Design the floor of a robot's box-shaped head. The whole head, about 3 N, hangs on the neck servo through it. Measure from the neck axis, with + to the rear.

- Servo, output down: case 39.8 x 19.8 mm, its middle at +9.9. Its flanges rest on the floor over a length of 54 mm, with a thin rib (1.2 mm) under each on the centre line. M3 screws at x = ±5, at -14.1 and +33.9.
- Walls, 2.5 mm thick: face plate's inner side at -29, rear plate's front at +39.5, side plates' inner sides 91 mm apart. Each side has slots 13.96 x 2.7 mm centred at -9 and +20.
- Two battery holders, 58 x 32 mm, with M3 screws at x = ±27, at -0.8 and +17.2.
- Controller plate: front face at +52, slots 11.96 x 2.7 mm at x = ±22. The rear plate has openings 18.2 mm wide there. The floor must carry this plate.

600 a year.

This is a flat panel with many cut-outs, so it suits laser-cut 2.5 mm MDF. It fills the space between the walls, 91 by 68.5 mm.

The servo drops through an opening of 20.3 x 40.3 mm, 0.5 mm over its case. That leaves almost 7 mm of floor under each 54 mm flange end, with two M3 holes in it. The floor lies below the flanges, so the head hangs on these four screws, at about 0.75 N each on average. A slot 2 mm wide runs on past the opening for the flange ribs. Without it the flanges would rock on them.

Two 14 mm tabs on each side enter the walls' 13.96 mm slots and hold while the glue sets.

To carry the controller plate, two tongues 18 mm wide pass through the rear plate's openings and run 12.5 mm back. There they step down to 12 mm tabs. The shoulders set the plate's distance at +52, and the tabs lock it at x = ±22.

The model, in CadQuery:

```python
"""Head floor. The neck axis stands at x = 0, y = 28, with +y to the rear."""

import cadquery as cq

T = 2.5  # MDF sheet
LEAD_IN = 0.4  # chamfer on a tab's corners
M3_CLEAR = 3.2
SERVO_L, SERVO_W, SERVO_AXIS = 39.8, 19.8, 10
SERVO_MID = SERVO_AXIS - SERVO_L / 2
FLANGE_SPAN = 54
FLANGE_PITCH_X, FLANGE_PITCH_Y = 48, 10
FLANGE_RIB_W = 1.2
FLANGE_HOLES = [(SERVO_MID + x, y) for x in (-FLANGE_PITCH_X / 2, FLANGE_PITCH_X / 2) for y in (-FLANGE_PITCH_Y / 2, FLANGE_PITCH_Y / 2)]
NECK_Y = 28
HEAD_W = 96
FACE_Y = -3.5
REAR_Y = 67.5
INNER_X = HEAD_W / 2 - T
FLOOR_TAB, FLOOR_TABS_Y = 14, (19, 48)
PACK_SPACER = 10  # gap between the rear plate and the controller plate
PACK_Y = REAR_Y + T + PACK_SPACER
TONGUE_X, TONGUE_W, TONGUE_TAB = 22, 18, 12  # two tongues of the head's floor carry the plate
HOLDER_X, HOLDER_Y, HOLDER_HOLES = 27, 36.2, [(-9, 0), (9, 0)]


def tab(length, turn, x, y, reach=T):
    """A tab with lead-in corners, standing at x, y; turn 0 points it toward +y."""
    half = length / 2
    return (
        cq.Workplane("XY")
        .polyline([(-half, 0), (half, 0), (half, reach - LEAD_IN), (half - LEAD_IN, reach), (LEAD_IN - half, reach), (-half, reach - LEAD_IN)])
        .close()
        .extrude(T)
        .rotate((0, 0, 0), (0, 0, 1), turn)
        .translate((x, y, 0))
    )


floor = cq.Workplane("XY").center(0, (FACE_Y + T + REAR_Y) / 2).rect(2 * INNER_X, REAR_Y - FACE_Y - T).extrude(T)

for x, turn in ((-INNER_X, 90), (INNER_X, -90)):
    for y in FLOOR_TABS_Y:
        floor = floor.union(tab(FLOOR_TAB, turn, x, y))

tongues = (
    cq.Workplane("XY")
    .pushPoints([(-TONGUE_X, (REAR_Y + PACK_Y) / 2), (TONGUE_X, (REAR_Y + PACK_Y) / 2)])
    .rect(TONGUE_W, PACK_Y - REAR_Y)
    .extrude(T)
)
floor = floor.union(tongues)
for x in (-TONGUE_X, TONGUE_X):
    floor = floor.union(tab(TONGUE_TAB, 0, x, PACK_Y))

# the neck servo and the ribs of its flanges
servo = cq.Workplane("XY", origin=(0, NECK_Y - SERVO_MID, 0))
floor = floor.cut(servo.rect(SERVO_W + 0.5, SERVO_L + 0.5).extrude(T))
floor = floor.cut(servo.rect(FLANGE_RIB_W + 0.8, FLANGE_SPAN + 0.5).extrude(T))

floor = (
    floor.faces(">Z")
    .workplane(origin=(0, 0, 0))
    .pushPoints([(y, NECK_Y - x) for x, y in FLANGE_HOLES] + [(side * HOLDER_X, HOLDER_Y + x) for side in (-1, 1) for x, _ in HOLDER_HOLES])
    .hole(M3_CLEAR)
)

result = floor
```
